Two of these carry a flat centrifugal fan on rubber mounts, one on its front cheek and one on its rear. One shape should serve both. Datum: fan axis, x sideways, distances out from the cheek's face.

- The cheek is 1.5 mm steel. Its round lower edge reaches 213 mm below the axis; at 170 mm below, the cheek spans x = −116 to +143.
- Mounts are 20 mm across, with M6 screws from above at x = −180 and +220, 18 mm out from the cheek. Packers 24 mm wide and 8 mm thick lie on the mounts; their tops, the seating plane, are 218 mm below the axis.
- Behind the fan, a cabinet seam stands in at x = −1.2 to +1.2, from 13.5 mm out. The back sheet is 37 mm out.
- Fan about 13 kg, plus 54 N from its outlet seal; 46 turns a second.
- 1,600 a year.

An angle does the job: one leg lies on the cheek and the other on the packers over the mounts. It is 3 mm DC01, laser cut, folded once, welded to the cheek and powder coated.

The upright leg is 48 mm, so it laps the cheek by 43 mm and its top edge meets 259 mm of it. A lower leg would meet less, because the cheek's edge is round. The flat leg is 30 mm wide, which covers the 20 mm mounts and stays 7 mm off the back sheet. At 440 mm long it runs 20 mm past each screw, with 6.6 mm holes 400 mm apart.

A notch, 60 mm long and 20 mm deep, in the middle of the flat leg clears the seam by 3.5 mm. The front foot does not need it, but with it one part fits both places.

Fan and seal load each mount with (13 × 9.81 + 54) / 4 = 45 N on average.

The part in build123d (millimetres):

```python
"""Fan foot. The origin lies on the cheek's face, midway between the screws and in the seating plane: at x = +20 from the fan axis and 218 mm below it. y points out from the cheek, z up."""

from build123d import *

ON = (Align.CENTER, Align.CENTER, Align.MIN)
SIDES = (-1, 1)
CLEAR = {3: 3.4, 4: 4.5, 5: 5.5, 6: 6.6, 8: 9, 10: 11, 16: 17.5}  # ISO 273 medium
FOOT_L = 440
FOOT_W = 30
FOOT_H = 48
FOOT_T = 3
FOOT_NOTCH_L, FOOT_NOTCH_W = 60, 20
MOUNT_PITCH = 400
MOUNT_OFF = 18


def folded(points, t):
    """A folded sheet seen end on. The points run along one face with the metal on their left; a third number is an inside radius other than t."""
    face = [Vector(point[0], point[1]) for point in points]
    ways = [(b - a).normalized() for a, b in zip(face, face[1:])]
    lefts = [Vector(-way.Y, way.X) for way in ways]
    mitres = [lefts[0], *((a + b) / (1 + a.dot(b)) for a, b in zip(lefts, lefts[1:])), lefts[-1]]
    other = [point + mitre * t for point, mitre in zip(face, mitres)]
    radii = [point[2] if len(point) > 2 else t for point in points[1:-1]]
    turns_left = [a.cross(b).Z > 0 for a, b in zip(ways, ways[1:])]
    with BuildSketch(mode=Mode.PRIVATE) as sketch:
        with BuildLine():
            FilletPolyline(*face, radius=[r + t if left else r for r, left in zip(radii, turns_left)])
            FilletPolyline(*other, radius=[r if left else r + t for r, left in zip(radii, turns_left)])
            Line(face[0], other[0])
            Line(face[-1], other[-1])
        make_face()
    return sketch.sketch


def angle(foot, leg, t):
    """An L with its heel at the origin."""
    return folded([(0, leg), (0, 0), (foot, 0)], t)


def slab(length, width, low, high, mode=Mode.ADD):
    with Locations((0, 0, low)):
        Box(length, width, high - low, align=ON, mode=mode)


def pierce(places, diameter, reach=5):
    """Holes through what lies within reach of each place, along its z."""
    with Locations(*places):
        Cylinder(diameter / 2, 2 * reach, mode=Mode.SUBTRACT)


with BuildPart() as foot:
    extrude(Plane.YZ * angle(FOOT_W, FOOT_H, FOOT_T), FOOT_L / 2, both=True)
    pierce([(side * MOUNT_PITCH / 2, MOUNT_OFF) for side in SIDES], CLEAR[6])
    with Locations((0, FOOT_W)):  # clears the seam flanges
        slab(FOOT_NOTCH_L, 2 * FOOT_NOTCH_W, 0, FOOT_T, Mode.SUBTRACT)

result = foot.part
```
